Stray sheet metal panels hit the side of our clamp. This piece takes the blows, and it also keeps the loose parts behind it from coming out.

Datum is the jaw pivot; x runs back, z up. At the datum is the end of an 8 mm pin. Behind it is an open slot in the wall, 11.1 mm high, from x 6.4 to 43, in which an 11 mm block slides between x 12.4 and 36.1. Both must stay covered at every setting.

Three M6 screws with 10 mm heads hold it, at x, z (3.3, 12.7), (3.3, −12.7) and (21.1, −12.7). The press shop must be able to loosen them and set the piece up to 14 mm forward. The wall's front end is at x −14.2. Expect 1,000 a year, and a fitter who wants it quick to replace.

A flat plate does both jobs. It is C45, 2.7 mm thick, laser cut and hardened to resist dents and scores from panel edges. Its outline needs no tool.

Two slots, 6.6 wide and 31.8 between end centres, take the screws. The lower one holds two of them, 17.8 apart, and so leaves exactly the 14 mm of travel.

The front part is 46.8 high and reaches x −15.7, just past the wall's end. Behind x 39.3 it narrows to a tongue 14 wide that runs to x 62.5. Set fully forward, the tongue still ends at 48.5, beyond the wall slot's end at 43, and it overlaps the slot by 1.45 above and below. That is for a plate set straight. The play on the screws lets it tilt by 0.6 in 17.8, which shifts the tongue's edge by up to 0.95 near the wall slot's rear end and leaves an overlap of 0.5 there. A tongue 12.4 wide would overlap by only 0.65 when straight, and at the worst tilt would leave a gap of 0.3.

Outline and slots are symmetrical about the axis, so a battered plate can be turned over and used again.

CAD program (FreeCAD, mm):

```python
"""Near impact plate."""

import math

import FreeCAD as App
import Part
from FreeCAD import Vector

PLATE_T = 2.7
PLATE_SLOT_W = 6.6
NEAR_PLATE_SLIDE = 14.0
PLATE_R = 6.0
PLATE_EDGE_R = 0.5
SCREW_X, SCREW_PITCH_X, SCREW_PITCH_Z = 3.3, 17.8, 25.4
PLATE_FRONT_X, NEAR_PLATE_H, NEAR_SHOULDER_X = -15.7, 46.8, 39.3
TONGUE_W, TONGUE_ROOT_X, TONGUE_END_X = 14.0, 49.8, 62.5  # wide enough to cover the wall slot when the plate tilts in its screws' play


def rounded(corners):
    """A face from its corners (u, v, radius)."""
    points = [Vector(u, v, 0) for u, v, radius in corners]
    arcs = []
    for i, (u, v, radius) in enumerate(corners):
        corner = points[i]
        back = (points[i - 1] - corner).normalize()
        ahead = (points[(i + 1) % len(points)] - corner).normalize()
        half = back.getAngle(ahead) / 2
        setback = radius / math.tan(half)
        middle = (back + ahead).normalize() * (radius / math.sin(half) - radius)
        arcs.append((corner + back * setback, corner + middle, corner + ahead * setback))
    edges = []
    for i, arc in enumerate(arcs):
        edges.append(Part.LineSegment(arcs[i - 1][2], arc[0]).toShape())
        edges.append(Part.Arc(*arc).toShape())
    return Part.Face(Part.Wire(edges))


def mirrored(upper):
    """The corners of an outline that is symmetric about its first axis."""
    return upper + [(u, -v, r) for u, v, r in reversed(upper)]


def slot_face(start, end, z, width):
    """A slot with round ends centred on start and end."""
    r = width / 2
    return Part.Face(Part.Wire([
        Part.LineSegment(Vector(start, z - r, 0), Vector(end, z - r, 0)).toShape(),
        Part.Arc(Vector(end, z - r, 0), Vector(end + r, z, 0), Vector(end, z + r, 0)).toShape(),
        Part.LineSegment(Vector(end, z + r, 0), Vector(start, z + r, 0)).toShape(),
        Part.Arc(Vector(start, z + r, 0), Vector(start - r, z, 0), Vector(start, z - r, 0)).toShape(),
    ]))


def impact_plate(corners, slots):
    """Drawn in the clamp's x and z; slots are (from, to, z, width)."""
    plate = rounded(corners).extrude(Vector(0, 0, PLATE_T))
    rims = [e for e in plate.Edges if abs(e.CenterOfMass.z - PLATE_T / 2) > 0.1]
    plate = plate.makeFillet(PLATE_EDGE_R, rims)
    for slot in slots:
        plate = plate.cut(slot_face(*slot).extrude(Vector(0, 0, PLATE_T)))
    return plate


end = SCREW_X + SCREW_PITCH_X + NEAR_PLATE_SLIDE

result = impact_plate(mirrored([(PLATE_FRONT_X, NEAR_PLATE_H / 2, PLATE_R), (NEAR_SHOULDER_X, NEAR_PLATE_H / 2, PLATE_R),
                                (TONGUE_ROOT_X, TONGUE_W / 2, PLATE_R), (TONGUE_END_X, TONGUE_W / 2, PLATE_R)]),
                      [(SCREW_X, end, k * SCREW_PITCH_Z / 2, PLATE_SLOT_W) for k in (-1, 1)])
Part.show(result)
```
